A refrigerator door is stopped at 120 degrees when a lug under it strikes the edge of the hinge plate. The lug goes into a 6 mm hole in a 4 mm steel plate screwed under the door. Use that plate's underside and the hole's centre as datum. At full opening the hinge's straight edge stands 5 mm from the centre; the hinge occupies 1 to 4 mm below the plate. A levelling foot can come up to 4 mm below the plate, so nothing may hang lower. The plate's top lies against the door and must stay flush.

Someone leaning on the door with 100 N, 746 mm from the pin, presses the lug sideways with 3.7 kN, as the contact is 20 mm from the pin. Kitchen damp and wet mopping reach it. Two per refrigerator: 200,000 a year.

The hinge edge fixes the head at 10 mm across. It hangs 3.5 mm below the plate, so 0.5 mm is left above the levelling foot. With its lower edge bevelled 0.5 mm, it bears on the hinge over 2 mm of height.

The shank is 5.9 mm, to drop into the 6 mm hole, and 3.8 mm long, so it ends 0.2 mm under the plate's top. Its 27 mm² alone would see 3,700 / 27 = 137 MPa in shear. A resistance weld under the head's shoulder therefore shares the load and keeps the lug from tilting.

This is a small stepped round piece with no undercut, wanted 200,000 times a year, so I cold-head it from C10C steel wire, which also welds well. It is zinc-plated together with its plate, after welding.

The part in FreeCAD (millimetres):

```python
"""Stop lug."""

import FreeCAD as App
import Part
from FreeCAD import Vector

STOP_T = 4
STOP_LUG_D = 10
STOP_LUG_H = 3.5
STOP_SHANK_D = 6
LUG_PROFILE = [(0, -STOP_LUG_H), (STOP_LUG_D / 2 - 0.5, -STOP_LUG_H), (STOP_LUG_D / 2, 0.5 - STOP_LUG_H), (STOP_LUG_D / 2, 0),
               (STOP_SHANK_D / 2 - 0.05, 0), (STOP_SHANK_D / 2 - 0.05, STOP_T - 0.2), (0, STOP_T - 0.2)]

points = [Vector(x, 0, z) for x, z in LUG_PROFILE]
profile = Part.Face(Part.makePolygon(points + points[:1]))
result = profile.revolve(Vector(0, 0, 0), Vector(0, 0, 1), 360)
Part.show(result)
```
